The fascia closes a 77 × 89 mm cut-out in a freezer's 0.4 mm steel front and carries the controls. Depths count from the sheet's outer face.

A 230 V thermostat mounts from behind by an M10 × 0.75 bush, 8 mm long, with a 5 mm nut. Its knob is 41 mm across. The skirt ends 6 mm deep, the hub 2 mm deep. A stop tooth, 18 degrees wide and in line with the knob's pointer mark, reaches 2.5 mm further back at 18.7 to 20.5 mm radius. The knob must turn 315 degrees over eight marks, and the thermostat has no stops of its own.

Two 230 V lamps also need places; they have M10 bushes and 12 mm bezels. The sheet's cut edge must not show. Service staff must be able to take the whole panel out from the front. 100,000 a year.

Live parts are mounted on this panel, so it is moulded in flame-retardant ABS. The face is 89 × 101 mm and covers the cut edge by 6 mm all round. Short ribs locate it in the cut-out with 0.15 mm of play a side.

Four sprung wings snap behind the sheet, so there are no screws. Two slides in the mould form them. Reliefs under the face, open at the sides, give a tool its hold to pry the panel out. With four square catches it would not come: they reach 0.7 mm past the cut edge and their arms lean outward, so a pull only spreads them until something breaks. The lower two catches are therefore sloped at 65 degrees to the sheet, from 0.65 mm deep at 0.2 mm inside the cut edge to 2.6 mm deep at the tip, still 0.7 mm beyond the edge. The slope is steep because ABS drags on steel with a friction of 0.5 to 0.65, and it starts inside the edge because the panel can sink by its 0.15 mm of play. The upper two stay square, to keep hands off the live parts; with the bottom 4 mm out, they unhook when the panel is pushed down 1 mm.

The knob sits in a round well whose floor is 9 mm deep and 2 mm thick. The bush then ends 3 mm deep, 1 mm short of the knob's hub. A lug on that floor stops the tooth. It spans 26.8 degrees, and 360 - 18 - 26.8 leaves 315 degrees of turn.

The scale's eight marks are sunk 0.4 mm into the face, so they need no printing. The lamps sit below the knob, 27 mm apart.

The model, in FreeCAD:

```python
"""Fascia."""

import math

import FreeCAD as App
import Part
from FreeCAD import Vector

SHEET = 0.4
FASCIA_W = 89
FASCIA_H = 101
FASCIA_R = 10
FASCIA_T = 2.5
CUTOUT_W, CUTOUT_H, WING_X, WING_W = 77, 89, 28, 10
KNOB_D = 41
KNOB_Y = 16
SCALE_R = 23
TICKS = 8
TICK_STEP = 45
FIRST_TICK = -45
LAST_TICK = FIRST_TICK + (TICKS - 1) * TICK_STEP
KNOB_WELL = 9
TOOTH_H = 2.5
TOOTH_ARC = 18
LAMP_X = 13.5
LAMP_Y = -25.5

ORIGIN = Vector(0, 0, 0)
Z_AXIS = Vector(0, 0, 1)


def arc_band(r0, r1, a0, a1, z, height):
    """A band around the knob's axis, drawn at z and extruded by the height."""

    def at(r, a):
        return Vector(r * math.cos(math.radians(a)), KNOB_Y + r * math.sin(math.radians(a)), z)

    mid = (a0 + a1) / 2
    wire = Part.Wire([
        Part.LineSegment(at(r0, a0), at(r1, a0)).toShape(),
        Part.Arc(at(r1, a0), at(r1, mid), at(r1, a1)).toShape(),
        Part.LineSegment(at(r1, a1), at(r0, a1)).toShape(),
        Part.Arc(at(r0, a1), at(r0, mid), at(r0, a0)).toShape(),
    ])
    return Part.Face(wire).extrude(Vector(0, 0, height))


def tapered_bar(width, length):
    """A bar along Y whose long sides lean in by the draft."""
    y = -length / 2
    section = Part.makePolygon([
        Vector(-width / 2, y, 0),
        Vector(width / 2, y, 0),
        Vector(width / 2 - draft, y, FASCIA_T),
        Vector(-width / 2 + draft, y, FASCIA_T),
        Vector(-width / 2, y, 0),
    ])
    return Part.Face(section).extrude(Vector(0, length, 0))


well, edge = KNOB_D + 1.4, CUTOUT_H / 2
draft = FASCIA_T * math.tan(math.radians(1))

# plate with drafted sides and conical corners
corner_x, corner_y = FASCIA_W / 2 - FASCIA_R, FASCIA_H / 2 - FASCIA_R
corners = []
for i, (sx, sy) in enumerate([(1, 1), (-1, 1), (-1, -1), (1, -1)]):
    corner = Part.makeCone(FASCIA_R, FASCIA_R - draft, FASCIA_T, ORIGIN, Z_AXIS, 90)
    corner = corner.rotated(ORIGIN, Z_AXIS, 90 * i)
    corners.append(corner.translated(Vector(sx * corner_x, sy * corner_y, 0)))
fascia = tapered_bar(FASCIA_W, 2 * corner_y).multiFuse(
    [tapered_bar(FASCIA_H, 2 * corner_x).rotated(ORIGIN, Z_AXIS, 90)] + corners
).removeSplitter()
top_edges = [e for e in fascia.Edges if e.BoundBox.ZMin > FASCIA_T - 0.01]
fascia = fascia.makeFillet(1.5, top_edges)

# ribs that locate it in the cut-out
added = []
for side in (1, -1):
    x = side * (CUTOUT_W - 1.8) / 2
    y = side * (CUTOUT_H - 1.8) / 2
    added.append(Part.makeBox(1.5, 50, 3, Vector(x - 0.75, -25, -3)))
    added.append(Part.makeBox(30, 1.5, 3, Vector(-15, y - 0.75, -3)))

# wings that spring out behind the shell; the upper catches are square, the lower ones slope so that the panel can be pried out
for side, catch in (
    (1, [(edge + 0.7, -SHEET - 0.25)]),
    (-1, [(edge + 0.7, -2.6), (edge - 0.2, -SHEET - 0.25)]),
):
    profile = [
        (edge - 6.2, 0), (edge - 5.9, -16), (edge - 2.2, -16), *catch, (edge - 0.6, -SHEET - 0.25),
        (edge - 3.2, -14), (edge - 4.4, -14), (edge - 4.4, 0),
    ]
    for x in (-WING_X, WING_X):
        points = [Vector(x - WING_W / 2, side * y, z) for y, z in profile]
        face = Part.Face(Part.makePolygon(points + points[:1]))
        added.append(face.extrude(Vector(WING_W, 0, 0)))
fascia = fascia.multiFuse(added)

# reliefs over the wings, open at the sides to pry it out
for x in (WING_X - WING_W / 2, -WING_X + WING_W / 2 - 30):
    for y in (-CUTOUT_H / 2, CUTOUT_H / 2):
        fascia = fascia.cut(Part.makeBox(30, 4.4, 1, Vector(x, y - 2.2, 0)))

# knob well
cup = Part.makeCone(
    well / 2 + 1.7, well / 2 + 2, KNOB_WELL + 2, Vector(0, KNOB_Y, -KNOB_WELL - 2)
)
bore = Part.makeCone(
    well / 2 - 0.2, well / 2, KNOB_WELL + FASCIA_T, Vector(0, KNOB_Y, -KNOB_WELL)
)
fascia = fascia.fuse(cup).cut(bore)

# lug that ends the knob's turn
fascia = fascia.fuse(
    arc_band(
        well / 2 - 3, well / 2 + 0.5,
        LAST_TICK + TOOTH_ARC / 2 + 0.1, FIRST_TICK + 360 - TOOTH_ARC / 2 - 0.1,
        -KNOB_WELL, TOOTH_H,
    )
)

# scale
for tick in range(FIRST_TICK, LAST_TICK, TICK_STEP):
    fascia = fascia.cut(
        arc_band(SCALE_R - 0.5, SCALE_R + 0.5, tick + 4, tick + TICK_STEP - 4, FASCIA_T, -0.4)
    )
for i in range(TICKS):
    mark = Part.makeBox(4, 1, 0.4, Vector(SCALE_R - 0.5, -0.5, FASCIA_T - 0.4))
    mark = mark.rotated(ORIGIN, Z_AXIS, FIRST_TICK + i * TICK_STEP)
    fascia = fascia.cut(mark.translated(Vector(0, KNOB_Y, 0)))

# holes for the bushes of the thermostat and the lamps
for x, y in [(0, KNOB_Y), (-LAMP_X, LAMP_Y), (LAMP_X, LAMP_Y)]:
    fascia = fascia.cut(
        Part.makeCylinder(5.1, FASCIA_T + KNOB_WELL + 3, Vector(x, y, -KNOB_WELL - 3))
    )

result = fascia.removeSplitter()
Part.show(result)
```
